Design the turning plate of a welding positioner. It joins the spindle to the chuck and picks up the welding return.

Datum: the axis and the top face, z = 0.

- Below: a spindle flange 88 mm across, with a 39.95 mm spigot rising 8.5 mm above it and four M8 threads on a 60 mm circle.
- Above: a chuck that seats on the top face. Its 85.95 mm spigot reaches 2.7 mm down. Three M8 screws on a 100 mm circle, 120° apart, reach 11 mm down.
- The chuck's levers sweep 1 mm above the top face.
- A 30 mm copper-graphite brush presses from below at 105 mm radius and carries 300 A.
- Gear-motor screws on the deck, out to 154 mm radius, must be shaded from spatter.

Load: 50 kg level, or 25 kg upright with its centre 138 mm above the face. 400 a year.

A plain disc does all of this. The blank is laser cut from S235, turned all over so that both faces run true, then drilled.

At 320 mm across it covers the screws at 154 mm radius with 6 mm over. It is 12 mm thick, so the chuck's screws get 11 mm of thread and end 1 mm inside the underside.

A recess of 86 x 3 mm centres the chuck and leaves a 9 mm floor. The spindle's screws are countersunk into that floor, so that no head stands up inside the chuck. A 40 mm hole fits over the spindle's spigot.

The chuck's threads clear the recess by 3 mm and the spindle's flange by 2 mm.

The steel is blackened, with the brush's track masked: an oxide layer there would hinder the current.

The part in build123d (millimetres):

```python
"""Table. Here z = 0 is the underside; the brief's datum, the top face, lies at z = 12."""

from functools import cache
from math import cos, radians, sin
from build123d import *

Z = Vector(0, 0, 1)
CLEAR = {3: 3.4, 4: 4.5, 5: 5.5, 6: 6.6, 8: 9.0}
TABLE_SPIGOT = 40
TABLE_D = 320
TABLE_T = 12
TABLE_CIRCLE = 30
REGISTER_D, REGISTER_DEPTH = 86, 3
CHUCK_CIRCLE = 50
BOLT_ANGLES = (90, 210, 330)


def polar(r, angle):
    return r * cos(radians(angle)), r * sin(radians(angle))


def at(origin, up=Z, across=None):
    """A place whose z points along up."""
    return Plane(origin, x_dir=across, z_dir=up).location


def outline(points, plane=Plane.XY, corner=fillet):
    """A polygon; a third number rounds (or chamfers) that corner."""
    with BuildSketch() as sketch:
        with BuildLine():
            Polyline(*[p[:2] for p in points], close=True)
        make_face()
        for p in points:
            if len(p) > 2:
                corner(sketch.vertices().sort_by_distance((p[0], p[1], 0))[0], p[2])
    face = sketch.sketch.face()
    return plane * (face if face.normal_at().Z > 0 else -face)


def half(points):
    """The half section (radius, height, chamfer) of a round piece."""
    return outline(points, Plane.XZ, chamfer)


def rod(start, way, d, length, mode=Mode.ADD):
    with Locations(at(start, way)):
        Cylinder(d / 2, length, align=(Align.CENTER, Align.CENTER, Align.MIN), mode=mode)


def hole(mouth, way, d, depth):
    rod(mouth, way, d, depth, Mode.SUBTRACT)


def countersunk(mouth, way, d, depth):
    """Clearance hole with the seat of an ISO 10642 head."""
    with Locations(at(mouth, -Vector(way))):
        CounterSinkHole(CLEAR[d] / 2, 1.12 * d, depth, counter_sink_angle=90)


CROSS4 = (45, 135, 225, 315)


@cache
def make_table():
    floor = TABLE_T - REGISTER_DEPTH
    with BuildPart() as table:
        revolve(half([(TABLE_SPIGOT / 2, 0, 0.5), (TABLE_D / 2, 0, 1), (TABLE_D / 2, TABLE_T, 1), (REGISTER_D / 2, TABLE_T, 0.3), (REGISTER_D / 2, floor), (TABLE_SPIGOT / 2, floor, 0.5)]), Axis.Z)
        for a in BOLT_ANGLES:
            hole((*polar(CHUCK_CIRCLE, a), 0), Z, 8, TABLE_T)
        for a in CROSS4:
            countersunk((*polar(TABLE_CIRCLE, a), floor), -Z, 8, floor)
    return table.part


result = make_table()
```
